Spray tank for a drone: 16 L, farm chemicals, sun, 100 a year. The datum is the machine's centre at ground level, with the nose toward +y.

- Room: between z = 140 and 395 mm.
- Legs: 22 mm tubes at y = ±68, leaning inward as they rise. Their axes are at x = ±183 at z = 312 and ±153 at z = 390.
- Clamps carry the tank from below at z = 312, with M6 screws at x = ±128, y = ±68.
- On top: a battery tray with M5 screws at x = ±98, y = ±100. Two 25 mm straps pass under it at y = ±58.
- Below: a pump bracket with M5 screws at x = ±44, y = -24 and 88. The outlet's spigot is 24 mm, at x = 0, y = 78.
- Two filler necks with 46 mm spigots, at x = ±240, y = -140.

A full landing reaches 3 g. No screw may leak.

A hollow body with side arms, at 100 a year, suits rotational moulding: one simple mould and no core. HDPE resists the chemicals and can be welded to necks and outlet. The wall is 3 mm.

The clamps decide the form. A wide upper part, from z = 312 to 390, overhangs a narrower hopper, and the ledge between them rests on the clamps. Beside the legs it is at most 148 mm to each side and leans in toward the top. Ahead of the front legs it widens to win back volume. Behind the rear legs two arms reach out to the fillers.

The hopper is 225 mm wide at the top and narrows below z = 192 to a floor 140 mm wide, so that less liquid is left on it.

Screws go into threaded inserts in blind pockets moulded into the wall, so none pierces it. Two grooves, 4 mm deep, let the straps pass under the tray. The volume is to be checked with water.

The part in CadQuery (millimetres):

```python
"""Tank."""

import cadquery as cq

LEG_Y = 68
TANK_T = 3
TANK_TOP, TANK_PARTING, LEDGE_Z, CHINE_Z, TANK_BOTTOM = 390, 345, 312, 192, 150
TANK_ROWS = [(LEDGE_Z, 146, 164, 169, 1.7), (TANK_PARTING, 148, 166, 171, 0), (TANK_TOP, 135, 146, 165, 2.4)]  # z, side, wing, front, draft
WING_Y = (72, 92)
FILLER_X, FILLER_Y, FILLER_ARM, FILLER_BULB = 240, -140, 32, 38
CREASE_X, CREASE_ANGLE, CREASE_R, CREASE_DEPTH = 194, 21, 20, 3
HOPPER_ROWS = [(LEDGE_Z + 12, 226, 300), (CHINE_Z, 212, 286), (TANK_BOTTOM, 140, 226)]  # z, width, length
TANK_TOP_R, TANK_LEDGE_R = 10, 7
TANK_INSERT, LEDGE_INSERT, POCKET_SPARE = (5, 8), (6, 12), 2  # thread and length; the hole is 1 wider than the thread
LEDGE_INSERTS = [(x, y) for x in (-128, 128) for y in (-LEG_Y, LEG_Y)]
TRAY_INSERTS = [(x, y) for x in (-98, 98) for y in (-100, 100)]
SUMP_INSERTS = [(x, y) for x in (-44, 44) for y in (-24, 88)]
STRAP_Y = (-58, 58)
GROOVE = (196, 40, 4)
OUTLET_Y = 78
OUTLET_D = 24
FILLER_HOLE_D = 46


def rounded(points, radii, z=0):
    """A polygon with rounded corners, at height z."""
    corners = [cq.Vector(x, y, z) for x, y in points]
    outline = cq.Face.makeFromWires(cq.Wire.makePolygon(corners, close=True))
    for corner, radius in zip(corners, radii if isinstance(radii, list) else [radii] * len(points)):
        if radius:
            nearest = min(outline.Vertices(), key=lambda v: (v.Center() - corner).Length)
            outline = outline.fillet2D(radius, [nearest])
    return outline


def edges_at(body, z):
    return [e for e in body.edges().vals() if all(abs(e.positionAt(t).z - z) < 0.01 for t in (0, 0.5, 1))]


def tank_plan(z, side, wing, front, inset, wall):
    """The tank's upper part seen from above: wings at the nose, a filler arm to each side at the rear."""
    side, wing, front, arm, bulb = side - wall, wing - wall, front - wall, FILLER_ARM - inset - wall, FILLER_BULB - inset - wall
    half = [(FILLER_X, FILLER_Y - arm), (FILLER_X, FILLER_Y + arm), (side, FILLER_Y + arm), (side, WING_Y[0] + 0.4 * wall), (wing, WING_Y[1] + 0.4 * wall), (wing, front)]
    radii = [0, 0, 12 + wall, 14 + wall, 16 - wall, 16 - wall]
    body = rounded(half + [(-x, y) for x, y in reversed(half)], radii + radii[::-1], z)
    bulbs = [
        cq.Face.makeFromWires(cq.Wire.makeCircle(bulb, cq.Vector(x, FILLER_Y, z), cq.Vector(0, 0, 1)))
        for x in (FILLER_X, -FILLER_X)
    ]
    plan = body.fuse(*bulbs).clean().Faces()[0]
    return plan.fillet2D(
        30 + wall,
        [v for v in plan.Vertices() if abs(abs(v.Y - FILLER_Y) - arm) < 0.01 and abs(v.X) > FILLER_X - bulb],
    )


def tank_form(wall):
    """The tank as a solid, wall inside its outer face."""
    plans = [tank_plan(z + way * wall, *sizes, wall) for (z, *sizes), way in zip(TANK_ROWS, (1, 0, -1))]
    form = cq.Workplane(obj=cq.Solid.makeLoft([plan.outerWire() for plan in plans], True))
    form = form.newObject(edges_at(form, TANK_TOP - wall)).fillet(TANK_TOP_R - wall)
    form = form.newObject(edges_at(form, LEDGE_Z + wall)).fillet(TANK_LEDGE_R - wall)

    # Hopper
    sections = []
    for (z, width, length), up, inward in zip(HOPPER_ROWS, (0, 0.4, 1), (1, 1, 0.45)):
        x, y = width / 2 - inward * wall, length / 2 - inward * wall
        section = rounded([(-x, -y), (x, -y), (x, y), (-x, y)], 30 - inward * wall, z + up * wall)
        sections.append(section.outerWire())
    hopper = cq.Workplane(obj=cq.Solid.makeLoft(sections, True))
    hopper = hopper.newObject(
        edges_at(hopper, CHINE_Z + 0.4 * wall) + edges_at(hopper, TANK_BOTTOM + wall)
    ).fillet(14 - wall)
    form = form.union(hopper)
    ledge = form.faces("|Z").filter(lambda f: abs(f.Center().z - LEDGE_Z - wall) < 0.1).val()
    form = form.newObject(ledge.innerWires()[0].Edges()).fillet(4 + wall)

    # Grooves for the battery straps
    groove = (
        cq.Workplane("XY", origin=(0, 0, TANK_TOP + 8))
        .rect(GROOVE[0] + 2 * wall, GROOVE[1] + 2 * wall)
        .extrude(-(8 + GROOVE[2] + wall))
        .edges("|Z")
        .fillet(12 + wall)
        .faces("<Z")
        .edges()
        .fillet(6 + wall)
    )
    for y in STRAP_Y:
        form = form.cut(groove.translate((0, y, 0)))

    # A slanted crease across each filler arm
    for side in (1, -1):
        crease = (
            cq.Workplane("XZ")
            .circle(CREASE_R + wall)
            .extrude(1.5 * FILLER_ARM, both=True)
            .rotate((0, 0, 0), (0, 0, 1), -side * CREASE_ANGLE)
            .translate((side * CREASE_X, FILLER_Y, TANK_TOP + CREASE_R - CREASE_DEPTH))
        )
        form = form.cut(crease)

    # Blind pockets for the inserts
    for (d, length), places in (
        (LEDGE_INSERT, [cq.Location((x, y, LEDGE_Z)) for x, y in LEDGE_INSERTS]),
        (TANK_INSERT, [cq.Location((x, y, TANK_BOTTOM)) for x, y in SUMP_INSERTS]
         + [cq.Location((x, y, TANK_TOP), (180, 0, 0)) for x, y in TRAY_INSERTS]),
    ):
        r, high = (d + 1) / 2 + 1.03 * wall, length + POCKET_SPARE + wall
        profile = rounded(
            [(0, -1), (r + wall / 2 + 1, -1), (r + wall / 2 + 1, wall), (r, wall), (r, high), (0, high)],
            [0, 0, 0, wall / 2, wall, 0],
        )
        pocket = (
            cq.Workplane("XY")
            .add(profile.outerWire())
            .toPending()
            .revolve(360, (0, 0), (0, 1))
            .rotate((0, 0, 0), (1, 0, 0), 90)
        )
        for place in places:
            form = form.cut(cq.Workplane(obj=pocket.val().moved(place)))
    return form


filler_holes = (
    cq.Workplane("XY", origin=(0, 0, TANK_TOP))
    .pushPoints([(-FILLER_X, FILLER_Y), (FILLER_X, FILLER_Y)])
    .circle(FILLER_HOLE_D / 2)
    .extrude(-2 * TANK_T)
)
outlet = cq.Workplane("XY", origin=(0, OUTLET_Y, TANK_BOTTOM)).circle(OUTLET_D / 2).extrude(2 * TANK_T)

tank = tank_form(0).cut(tank_form(TANK_T)).cut(filler_holes).cut(outlet)

result = tank
```
